Please design the spacer between a robot's tool face and its suction gripper.

Above is an ISO 9409-1-50-4-M6 face: a 31.5 H7 recess 6 mm deep, four M6 threads on a 50 mm circle, and a 6 mm pin hole 8 mm deep on that circle.

Below is the gripper's flat plate, 6 mm thick. It has a 31.5 H7 bore, four 6.6 mm holes on the same 50 mm circle and in line with the threads, and a 6.1 mm hole 31 mm from centre for a second pin, in the same direction as the tool face's pin hole, midway between two screws. The vacuum manifold is screwed flat against the plate's underside and covers this pin hole.

Valves and hose fittings on the plate stand up to 35 mm high. They must stay at least 5 mm below the tool face. Keep the spacer short beyond that, as every millimetre adds to the wrist's load.

The wrist can twist the gripper with 55 N m. Gripper and carton together may weigh 10 kg. It must come back to the same position after removal. We need 1,000 a year.

Fittings of 35 mm and the required 5 mm of air ask for at least 40 mm; I make the body 41 mm high.

Both faces are centred by a 31.5 mm bore, so the part is turned with a spigot at each end. The upper spigot is 5 mm long and stays 1 mm off the recess floor. The lower is 4 mm, less than the plate's thickness. The body is 72 mm across and widens to 84 mm over the last 10 mm, which gives the plate a broader seat.

Four long M6 screws pass through plate and spacer into the tool face, so the spacer needs no threads.

A 6 mm dowel at each face brings the gripper back to the same angle. If the screws slipped, the upper one would take 55,000 / 25 = 2,200 N, or 78 MPa in shear.

The lower pin hole is reamed 11 mm deep. Pressed to its floor, a 16 mm dowel stands out 5 mm and ends 1 mm inside the plate's underside. A hole 10 mm deep would leave it flush, and a dowel may be 0.5 mm longer: it would then meet the manifold and hold the plate off its seat.

A 24 mm bore takes out metal along the axis. The material is 6061-T6, black anodised.

CAD program (build123d, mm):

```python
"""Gripper adapter."""

import math
from dataclasses import dataclass
from functools import cache
from build123d import *

STANDS, HANGS = (Align.CENTER, Align.CENTER, Align.MIN), (Align.CENTER, Align.CENTER, Align.MAX)
EDGE = 0.4  # lead-in on turned edges
SLIP = 0.04
G18, G14 = 9.728, 13.157  # ISO 228 pipe threads G1/8 and G1/4
PITCH = {2: 0.4, 2.5: 0.45, 3: 0.5, 4: 0.7, 5: 0.8, 6: 1, 8: 1.25, 10: 1.5, G18: 0.907, G14: 1.337}
CLEAR = {2: 2.4, 2.5: 2.9, 3: 3.4, 4: 4.5, 5: 5.5, 6: 6.6, 8: 9, 10: 11}
DOWEL_D = 6
DOWEL_L = 16
ISO_CIRCLE = 50
ISO_RECESS = 31.5
ISO_DEPTH = 6
ADAPTER_H, ADAPTER_D, ADAPTER_FOOT = 41, 72, 84
FRAME_T = 6
FRAME_PIN = [(31, 0)]  # keys the frame to the adapter


def sin(degrees):
    return math.sin(math.radians(degrees))


def cos(degrees):
    return math.cos(math.radians(degrees))


def polar(r, angle):
    return r * cos(angle), r * sin(angle)


def circle(d, count, first=0):
    return [polar(d / 2, first + k * 360 / count) for k in range(count)]


def below(z):
    """The face that looks down; its points are given as seen from above."""
    return Plane((0, 0, z), x_dir=(1, 0, 0), z_dir=(0, 0, -1))


@dataclass
class Holes:
    """Like holes in one face. A tapped hole's depth is that of its thread."""
    name: str
    face: Plane
    points: list
    d: float
    depth: float
    kind: str = "drilled"  # or tapped, reamed, bored
    through: bool = False
    counterbore: tuple = None
    countersink: float = 0
    fine: float = 0

    pitch = property(lambda h: h.fine or PITCH[h.d])
    core = property(lambda h: round(h.d - h.pitch + 0.001, 1 if h.d > 3 else 2) if h.kind == "tapped" else h.d)
    drilled = property(lambda h: h.depth + (1.5 * h.pitch + 0.1 if h.kind == "tapped" and not h.through else 0))
    places = property(lambda h: [h.face.location * Pos(x, -y if h.face.z_dir.Z < -0.5 else y) for x, y in h.points])


def drill(*groups):
    for holes in groups:
        with Locations(*holes.places):
            Cylinder(holes.d / 2, holes.depth, align=HANGS, mode=Mode.SUBTRACT)
            if holes.drilled > holes.depth:
                Cylinder(holes.core / 2, holes.drilled, align=HANGS, mode=Mode.SUBTRACT)
            if holes.countersink:
                Cone(holes.d / 2, holes.countersink / 2, (holes.countersink - holes.d) / 2, align=HANGS, mode=Mode.SUBTRACT)
            if holes.counterbore:
                with Locations((0, 0, -holes.counterbore[1])):
                    Cylinder(holes.counterbore[0] / 2, holes.counterbore[1] + 3, align=STANDS, mode=Mode.SUBTRACT)


def steps(start, *runs):
    """A turned contour from a height on: each run is a diameter and the height at which it ends."""
    points = []
    for d, end in runs:
        points += [(d, start), (d, end)]
        start = end
    return points


def section(outside, inside=None, edge=EDGE):
    """The half section (radius, height) between two contours, with its square outer edges chamfered. A third size rounds that corner."""
    inside = inside or [(0, outside[0][1]), (0, outside[-1][1])]
    radii = {(d / 2, z): radius for d, z, *radius in (*outside, *inside)}
    ring = [Vector(d / 2, z) for d, z, *_ in (*outside, *reversed(inside))]
    ring = [p for p, q in zip(ring, ring[1:] + ring[:1]) if (p - q).length > 1e-6]
    points = []
    for before, p, after in zip(ring[-1:] + ring, ring, ring[1:] + ring[:1]):
        a, b = p - before, after - p
        sharp = edge and p.X > 0 and a.normalized().cross(b.normalized()).Z > 0.99 and min(a.length, b.length) > 2.2 * edge
        points += [p - a.normalized() * edge, p + b.normalized() * edge] if sharp else [p]
    return [(round(p.X, 4), round(p.Y, 4), *radii.get((p.X, p.Y), ())) for p in points]


def outline(points, plane=Plane.XZ):
    with BuildSketch(plane) as sketch:
        with BuildLine():
            Polyline(*[p[:2] for p in points], close=True)
        make_face()
        for x, y, radius in (p for p in points if len(p) == 3):
            fillet(sketch.vertices().sort_by_distance((x, y))[0], radius)
    return sketch.sketch


def turned(profile, *holes):
    with BuildPart() as part:
        revolve(outline(profile), Axis.Z)
        drill(*holes)
    return part.part


ISO_POINTS, ISO_PIN = circle(ISO_CIRCLE, 4, 45), [(ISO_CIRCLE / 2, 0)]


def adapter_profile():
    low, high, spigot = -ADAPTER_H - 4, ISO_DEPTH - 1, ISO_RECESS - SLIP
    outside = steps(low, (spigot, -ADAPTER_H), (ADAPTER_FOOT, 10 - ADAPTER_H), (ADAPTER_D, 0), (spigot, high))
    return section(outside, steps(low, (24, high)))


def adapter_holes():
    return (Holes("tool screws", Plane.XY, ISO_POINTS, CLEAR[6], ADAPTER_H, through=True), Holes("tool pin", Plane.XY, ISO_PIN, DOWEL_D, 9, "reamed"),
            Holes("frame pin", below(-ADAPTER_H), FRAME_PIN, DOWEL_D, DOWEL_L - FRAME_T + 1, "reamed"))  # the dowel, up to 0.5 longer, must end inside the frame


@cache
def make_gripper_adapter():
    return turned(adapter_profile(), *adapter_holes())


result = make_gripper_adapter()
```
